- Plate inside the control head of a lifting arm. The load hangs from its middle, and it passes that load up to the rope's swivel.
- Datum: the rope's axis; z = 0 under the box's top wall; x toward the operator's panel.
- Box: 114 mm wide inside, corners 2 mm. Its end panels bear at x −72 and 41, each with M3 screws at y ±48, z −4.
- Swivel above: four M5 screws from the top, on a 76 mm circle at 45°.
- Load cell below: hangs by a 12 mm shoulder screw and a 24 mm seat on the plate's top, and must be free to tilt. Its body starts at z −8.5.
- Cable socket: M12 × 1.5 from above at x −58, y −35.
- Load: 1,260 N at the peak.
- Dry, IP54 box. 300 a year.

The end panels set the length, since their screws need something to bite on: 113 mm, from x −72 to 41. The width is 108 mm, 3 mm short of the box on each side, so the plate slides in past the rounded corners.

Thickness has two callers. M3 threads in the edge want metal around them, and the load wants stiffness; the cell below allows 8.5 mm. At 8 mm, 1,260 N over the 54 mm between screws gives 17,000 N mm, about 17 MPa across the plate beside the centre hole.

That hole is 13.5 mm for the 12 mm shoulder, which lets the cell tilt on its seat. The plate is laser-cut from 6061 and tapped in a jig: four M5, the socket's M12 × 1.5, and two M3 in each end.

CAD program (CadQuery, mm):

```python
"""Cell plate. Here z = 0 is its underside; the brief's z = 0 is its top face, at z = 8 here."""

import cadquery as cq

PITCH = {3: 0.5, 4: 0.7, 5: 0.8, 6: 1, 8: 1.25, 10: 1.5, 12: 1.75, 16: 2}
CORE = {3: 2.5, 4: 3.3, 5: 4.2, 6: 5, 8: 6.8, 10: 8.5, 12: 10.2, 16: 14}
CLEAR = {3: 3.4, 4: 4.5, 5: 5.5, 6: 6.6, 8: 9, 10: 11, 12: 13.5, 16: 18}
BOX_X = (-72, 51)
PANEL_X = 41
PANEL_SCREW = (48, 23)
CORE_W = 108
CORE_T = 8
HOUSING_PCD = 76
HEAD_SOCKET_AT = (-58, -35)


def tapped(plane, points, d, depth):
    """Blind threads along the plane's normal, with the tap drill three pitches deeper."""
    thread = cq.Workplane(plane).pushPoints(points).circle(d / 2).extrude(depth)
    drill = cq.Workplane(plane).pushPoints(points).circle(CORE[d] / 2).extrude(depth + 3 * PITCH[d])
    return thread.union(drill)


plate = (
    cq.Workplane("XY")
    .box(PANEL_X - BOX_X[0], CORE_W, CORE_T, centered=(True, True, False))
    .translate(((BOX_X[0] + PANEL_X) / 2, 0, 0))
    .faces(">Z")
    .workplane(origin=(0, 0, CORE_T))
    .polarArray(HOUSING_PCD / 2, 45, 360, 4)
    .hole(5)
    .pushPoints([(0, 0)])
    .hole(CLEAR[12])
    .pushPoints([HEAD_SOCKET_AT])
    .hole(12)
)

screws = [(0, s * PANEL_SCREW[0]) for s in (-1, 1)]
for x, inward in ((BOX_X[0], 1), (PANEL_X, -1)):
    side = cq.Plane(origin=(x, 0, CORE_T / 2), xDir=(0, 0, 1), normal=(inward, 0, 0))
    plate = plate.cut(tapped(side, screws, 3, 7))

result = plate
```
